- The backbone of a pool cleaner that hangs on a suction hose. 30,000 a year.
- Its tube leans 45° forward. The axis starts 7 mm ahead of the foot's centre and 27 mm above the floor; stations count from there.
- Below: a soft foot grips an octagon, 105 mm across flats, from 30.4 to 33.2 mm above the floor. An oval plug of 53.8 × 45.2 mm fills the mouth up to station 30.
- Inside: a pulsing soft tube up to 34 mm wide, to station 158.
- Outside: a collar of 48.5 mm bore at stations 101 to 110 rolls 15° each way; a ring's hub turns above it to 173.
- Top, station 200: a keyed sleeve of 38.4 to 38.9 mm, and a hand nut.
- An iron weight, 33 × 23 × 42 mm, lies 42 mm below the axis from station 62, under a cap that starts at 101.
- Loads: 50 N sideways at station 390; 0.8 bar from outside. Chlorine and sun.

One piece has to line up everything on the tube, hold cement and stand in the sun, so it is an ASA moulding. The mould splits lengthwise and cores draw along the axis, which is why the chamber tapers by 0.6°.

The tube is 50 mm across with a 2.5 mm wall, and swells to an oval of 59 mm to take the plug. At 0.8 bar the round part sees 0.08 × 25 / 2.5 = 0.8 MPa. The neck is 48 mm across, with 2.3 mm of wall at its foot and about 2.8 mm further up. The side pull bends its foot with 50 × 289 mm, about 4 MPa.

A flange at station 96 carries collar and hub, and two lugs on it stop the roll. The top has a 44 × 3 mm thread of four turns, two nibs that lock the nut and two notches for the sleeve's keys. The weight gets its own pocket, closed off from the chamber, with a bridge to the tube from station 83.

The part in build123d (millimetres):

```python
"""Body, in the head's coordinates: z runs up the tube's axis from station 0, and +y points forward and down, toward the weight. HEAD places it over the floor."""

import math
from build123d import *

LEAN = 45
AXIS_Y, AXIS_Z = 7, 27  # station 0
DRAFT = 0.6
WALL = 2.3
PLAY = 0.3  # end play of what turns
FIT = 0.1  # a side, where one moulding is pushed into another
RIM_A = 56.5
CORNER_R = 5
BASE_Z = 30.4
LIP_Z = 33.2
FOOT_TOP = 35
BASE_A = 52.5
BELL_X, BELL_Y, BELL_FROM, BELL_TO, TUBE_FROM = 29.5, 25.2, -40, 31, 48
TUBE_R, BORE_R = 25, 22.5
BLEND_W, BLEND_H = 4.5, 7
FLANGE_R, FLANGE_FROM, NECK_FROM = 27.5, 96, 101
NECK_R, NECK_TO, NECK_WALL = 24, 170, 2.8
THREAD_D, THREAD_PITCH, THREAD_DEPTH, THREAD_W, THREAD_TURNS = 44, 3, 1, 1.4, 4
THREAD_FROM, BODY_TOP, CHAMBER_TO = 183, 200, 174
NIB_R, NIB_D, NIB_L = 22.8, 2.4, 4
TOP_BORE_R, KEY_W, KEY_H = 19.2, 5, 3
LUG_X, LUG_Y, LUG_W, LUG_TO = 26.5, -15.5, 4, 104
POD_X = 19.5
POD_Y = 14.5
POD_AT = 42
POD_FROM = 60
SADDLE_X, SADDLE_FROM, SADDLE_BLEND = 15, 83, 6
POCKET_CLEAR_R = 26.2
HUB_TO = 173
SLOPE = math.tan(math.radians(DRAFT))
THREAD_R = THREAD_D / 2
ROOT_R = THREAD_R - THREAD_DEPTH
NUT_CREST_R = ROOT_R + 0.35
POCKET_X, POCKET_Y, POCKET_FLOOR = POD_X - WALL, POD_Y - WALL, POD_FROM + WALL
NUT_AT = HUB_TO + PLAY
HEAD = Location((0, AXIS_Y, AXIS_Z), (-LEAN, 0, 0))


def outline(plane, *corners):
    """A closed sketch through corners (u, v), or (u, v, radius) where one is rounded."""
    with BuildSketch() as sketch:
        with BuildLine():
            Polyline(*[corner[:2] for corner in corners], close=True)
        make_face()
        for u, v, radius in (corner for corner in corners if len(corner) == 3):
            fillet(sketch.vertices().sort_by_distance((u, v, 0))[0], radius)
    return plane * sketch.sketch


def profile(*corners):
    """Half a section (radius, height), to be revolved about z."""
    return outline(Plane.XZ, *corners)


def oval(z, half_x, half_y, y=0):
    with BuildSketch(Plane((0, y, z))) as sketch:
        Ellipse(half_x, half_y)
    return sketch.sketch


def ovals(start, end, steps=6):
    """Sections that ease from one oval (z, half x, half y) to another."""
    (z0, x0, y0), (z1, x1, y1) = start, end
    eased = [(k / steps, (1 - math.cos(math.pi * k / steps)) / 2) for k in range(steps + 1)]
    return [oval(z0 + (z1 - z0) * t, x0 + (x1 - x0) * e, y0 + (y1 - y0) * e) for t, e in eased]


def octagon(plane, apothem):
    with BuildSketch(plane) as sketch:
        RegularPolygon(apothem, 8, major_radius=False, rotation=22.5)
        fillet(sketch.vertices(), CORNER_R)
    return sketch.sketch


def level(z):
    """The plane at height z above the floor, in the head's coordinates."""
    return Plane(HEAD.inverse() * Pos(0, 0, z))


def bell(inset):
    """The two end sections of the body's oval base, inset from its outside."""
    flare = (BELL_TO - BELL_FROM) * SLOPE
    return [oval(BELL_FROM, BELL_X - inset + flare, BELL_Y - inset + flare), oval(BELL_TO, BELL_X - inset, BELL_Y - inset)]


def neck_r(station):
    return NECK_R - (station - NECK_FROM) * SLOPE


def top_bore_r(station):
    return TOP_BORE_R + (station - CHAMBER_TO) * SLOPE


def thread(root_r, crest_r, start, turns):
    """The ridge of a right-handed thread with flanks of 30 degrees, which begins on +y."""
    middle = (THREAD_R + NUT_CREST_R) / 2
    root, crest = (THREAD_W / 2 + way * abs(r - middle) * math.tan(math.radians(30)) for way, r in ((1, root_r), (-1, crest_r)))
    with BuildPart() as ridge:
        with BuildLine() as path:
            Helix(THREAD_PITCH, THREAD_PITCH, middle)
        sweep(profile((root_r, -root), (crest_r, -crest), (crest_r - 0.05, crest), (root_r, root)), path.line, is_frenet=True)
    return [Location((0, 0, start + k * THREAD_PITCH), (0, 0, 90)) * ridge.part for k in range(turns)]


def saddle(z, inset, clear_r):
    """The weight housing's oval with its bridge to the tube, which ends clear_r from the head's axis."""
    with BuildSketch(Plane.XY.offset(z)) as sketch:
        with Locations((0, POD_AT)):
            Ellipse(POD_X - inset, POD_Y - inset)
            Rectangle(2 * (SADDLE_X - inset), POD_AT, align=(Align.CENTER, Align.MAX))
        fillet(sketch.vertices().filter_by_position(Axis.Y, TUBE_R, POD_AT - 1), SADDLE_BLEND + inset)
        Circle(clear_r, mode=Mode.SUBTRACT)
    return sketch.sketch


def base_plate(bottom, apothem):
    """The body's octagonal base as it lies on the foot."""
    # Its top falls to both sides, for draft
    with BuildPart() as plate:
        extrude(outline(Plane.XZ, (-RIM_A, bottom), (RIM_A, bottom), (RIM_A, LIP_Z - RIM_A * SLOPE), (0, LIP_Z), (-RIM_A, LIP_Z - RIM_A * SLOPE)), RIM_A, both=True)
        extrude(octagon(Plane.XY, apothem), FOOT_TOP, mode=Mode.INTERSECT)
    return plate.part


def keel(z):
    """All above station z."""
    # The weight housing's underside rises to both sides, for draft
    rise = TUBE_R * math.tan(math.radians(1))
    return outline(Plane.XZ, (-TUBE_R, z + rise), (0, z), (TUBE_R, z + rise), (TUBE_R, BODY_TOP), (-TUBE_R, BODY_TOP))


def weight_housing():
    with BuildPart() as bridge:
        extrude(saddle(SADDLE_FROM, 0, TUBE_R - 1), NECK_FROM - SADDLE_FROM)
        extrude(keel(SADDLE_FROM), 2 * POD_AT, both=True, mode=Mode.INTERSECT)
    with BuildPart() as housing:
        extrude(oval(POD_FROM, POD_X, POD_Y, POD_AT), SADDLE_FROM + 1 - POD_FROM)
        with Locations((0, TUBE_R + 1, POD_FROM + 3)):
            Box(WALL, 4, SADDLE_FROM - POD_FROM - 2, align=(Align.CENTER, Align.CENTER, Align.MIN))  # web to the tube
        extrude(keel(POD_FROM), 2 * POD_AT, both=True, mode=Mode.INTERSECT)
        fillet([edge for edge in housing.edges().filter_by_position(Axis.Z, POD_FROM, POD_FROM + 1) if edge.geom_type != GeomType.LINE], 1.5)
        add(bridge.part)
    return housing.part


def base_blend():
    """The sweep from the tube into its base, at the sides and the rear. In front, under the tube, it runs out."""
    sections, lean = [], math.radians(LEAN)
    for rise, spread in ((0, 1), (0.3, 0.45), (0.65, 0.12), (1, 0)):
        z, swell = LIP_Z - 1 + rise * BLEND_H, spread * BLEND_W
        sections.append(oval(z, BELL_X - 0.2 + swell, BELL_Y / math.cos(lean) - 0.3 + swell / 2, AXIS_Y + (z - AXIS_Z) * math.tan(lean) - swell / 2))
    with BuildPart() as blend:
        loft(sections)
    return blend.part


base, blend, housing = HEAD.inverse() * base_plate(BASE_Z, BASE_A), HEAD.inverse() * base_blend(), weight_housing()
ridge = thread(ROOT_R - 0.3, THREAD_R, THREAD_FROM, THREAD_TURNS)
with BuildPart() as body:
    # Oval base, tube, flange, the neck that collar and ring turn on, and the thread.
    loft(bell(0))
    loft(ovals((BELL_TO, BELL_X, BELL_Y), (TUBE_FROM, TUBE_R, TUBE_R)))
    revolve(profile((0, TUBE_FROM), (TUBE_R, TUBE_FROM), (TUBE_R, FLANGE_FROM - 0.5), (FLANGE_R, FLANGE_FROM, 1), (FLANGE_R, NECK_FROM - 0.3, 0.5), (NECK_R, NECK_FROM), (neck_r(NECK_TO), NECK_TO - 1.5),
                    (THREAD_R, NECK_TO), (THREAD_R, THREAD_FROM - 4), (ROOT_R, THREAD_FROM - 3), (ROOT_R, BODY_TOP - 0.3), (ROOT_R - 0.3, BODY_TOP), (0, BODY_TOP)), Axis.Z)
    add(ridge)
    with Locations(*[(side * (NIB_R - NIB_D / 2), 0, NUT_AT + 0.5 + NIB_L / 2) for side in (-1, 1)]):
        Cylinder(NIB_D / 2, NIB_L)
        with Locations((0, 0, NIB_L / 2)):
            Cone(NIB_D / 2, 0.3, 1.2, align=(Align.CENTER, Align.CENTER, Align.MIN))  # lead-in for the nut
    split(bisect_by=level(BASE_Z + 1), keep=Keep.TOP)
    add(base)
    add(blend)
    # The lugs that end the collar's roll.
    with BuildSketch(Plane.YZ):
        with Locations((LUG_Y, (FLANGE_FROM + LUG_TO) / 2)):
            RectangleRounded(LUG_W, LUG_TO - FLANGE_FROM, 0.8)
    extrude(amount=LUG_X, both=True, taper=DRAFT)
    # The weight's housing.
    add(housing)
    step, low, high = SADDLE_FROM + WALL, (NECK_FROM - SADDLE_FROM) * SLOPE, (NECK_FROM - POD_FROM) * SLOPE + FIT
    loft([oval(POCKET_FLOOR, POCKET_X - high, POCKET_Y - high, POD_AT), oval(step, POCKET_X - low - FIT, POCKET_Y - low - FIT, POD_AT)], mode=Mode.SUBTRACT)
    loft([saddle(step, WALL + low, POCKET_CLEAR_R + low), saddle(NECK_FROM, WALL, POCKET_CLEAR_R)], mode=Mode.SUBTRACT)
    # The chamber round the soft tube
    inset = TUBE_R - BORE_R
    loft(bell(inset), mode=Mode.SUBTRACT)
    loft(ovals((BELL_TO, BELL_X - inset, BELL_Y - inset), (TUBE_FROM, BORE_R, BORE_R)), mode=Mode.SUBTRACT)
    revolve(profile((0, TUBE_FROM), (BORE_R, TUBE_FROM), (BORE_R - (FLANGE_FROM - TUBE_FROM) * SLOPE, FLANGE_FROM + 2), (neck_r(NECK_FROM + 6) - NECK_WALL, NECK_FROM + 6),
                    (neck_r(NECK_TO) - NECK_WALL, NECK_TO - 4), (TOP_BORE_R, CHAMBER_TO), (top_bore_r(BODY_TOP), BODY_TOP), (0, BODY_TOP)), Axis.Z, mode=Mode.SUBTRACT)
    with Locations((0, 0, BODY_TOP)):
        Box(THREAD_D + 1, KEY_W + 2 * FIT, 2 * (KEY_H + FIT), mode=Mode.SUBTRACT)

result = body.part
```
